The back of a robot's camera needs a cap that hides its lead and can be taken off for service. It seats on the flat rear face of an aluminium frame, centred on the camera's axis, where a 72 mm round end, centred 5 mm further from the wrist than that axis, keeps a 66 mm flat inside its chamfer, which widens toward the wrist and measures 68.5 mm at the camera's axis, and two M3 threads lie 10 mm either side of the axis and 10 mm away from the robot's wrist; the lead comes through a slot 8 mm wide, which runs from 8 mm beyond the axis to 29.5 mm from it on the wrist's side, and bends within 10 mm of the face. The wrist's sloping cover stands 41 mm from the camera's axis at the frame's face but only 32 mm from it 24 mm further back, people may touch the cap, it must shed splashes, and 400 are needed a year.

The wrist's slope sets the shape. A straight cap 67 mm across would strike the cover 22 mm back, so the dome tapers from 67 mm across at its seat to 50 mm at the tip. That leaves about 7 mm beside the wrist, and the edge at the tip is rounded to 6 mm for hands.

It is moulded in PC-ABS with a 2 mm wall. The taper doubles as generous draft, and the mould parts on the seating rim. The dome is 23 mm high, which gives the lead ample room.

Two bosses run from the seat through to the tip. Their wells let an M3 button screw sit with 2 mm of plastic under its head, deep inside where nothing can catch on it. But the wells are 21 mm deep, and with the tool pointing down they stand upright: left open at the tip, they would hold splashes instead of shedding them. So each is closed by a soft rubber plug, 7.3 mm across for the 7.1 mm mouth and 6 mm long, pushed in flush with the tip and prised out for service. The well narrows to 6.9 mm at the plug's inner end, so the plug is squeezed by 0.2 to 0.4 mm and stays in. The plugs are pieces of their own, two to a cap, and the model below is the moulding without them.

The mould's gate is cut off on a small flat, 3 mm wide, at the rim. It faces the wrist, where the mark is hidden, and stands 0.1 mm proud of the wall, so trimming does not touch the skin.

CAD program (CadQuery, mm):

```python
"""Pod dome. Z is the camera's axis and z = 194 the frame's rear face; the tip points to -Z, and the wrist lies toward +Y."""

import cadquery as cq

BAND_BACK = 194
DOME_R, DOME_TIP_R, DOME_HEIGHT, DOME_WALL = 33.5, 25, 23, 2
DOME_GATE_W, DOME_GATE_H = 3, 1.4                                    # the flat on which its gate is cut off, toward the wrist
DOME_SCREWS = ((-10, -10), (10, -10))


def turned(points):
    """The body of revolution of a (radius, length) outline about Z."""
    return cq.Workplane("XZ").polyline(points).close().revolve(360, (0, 0), (0, 1))


def block(x0, x1, y0, y1, z0, z1):
    return cq.Workplane("XY", origin=(x0, y0, z0)).box(x1 - x0, y1 - y0, z1 - z0, centered=False)


def at_screws(body):
    return cq.Workplane("XY").pushPoints(DOME_SCREWS).eachpoint(lambda loc: body.val().moved(loc))


def dome_body(wall=0):
    tip = BAND_BACK - DOME_HEIGHT + wall
    body = turned([(0, BAND_BACK), (DOME_R - wall * 1.08, BAND_BACK), (DOME_TIP_R - wall * 0.68, tip), (0, tip)])
    return body.faces("<Z").edges().fillet(6 - wall)


def dome_bosses():
    """The screw bosses and their wells. A soft rubber plug, 7.3 across and 6 long, closes each well flush with the tip."""
    boss = [(0, BAND_BACK), (4.5, BAND_BACK), (5, BAND_BACK - DOME_HEIGHT + 1), (0, BAND_BACK - DOME_HEIGHT + 1)]
    recess = [(0, BAND_BACK), (1.7, BAND_BACK), (1.75, BAND_BACK - 2), (3.15, BAND_BACK - 2), (3.55, BAND_BACK - DOME_HEIGHT), (0, BAND_BACK - DOME_HEIGHT)]
    return at_screws(turned(boss)), at_screws(turned(recess))


def dome_gate(reach):
    return block(-DOME_GATE_W / 2, DOME_GATE_W / 2, DOME_R - 1, reach, BAND_BACK - DOME_GATE_H, BAND_BACK)


bosses, recesses = dome_bosses()
result = (
    dome_body()
    .union(dome_gate(DOME_R + 0.1))
    .cut(dome_body(DOME_WALL))
    .union(bosses)
    .cut(recesses)
)
```
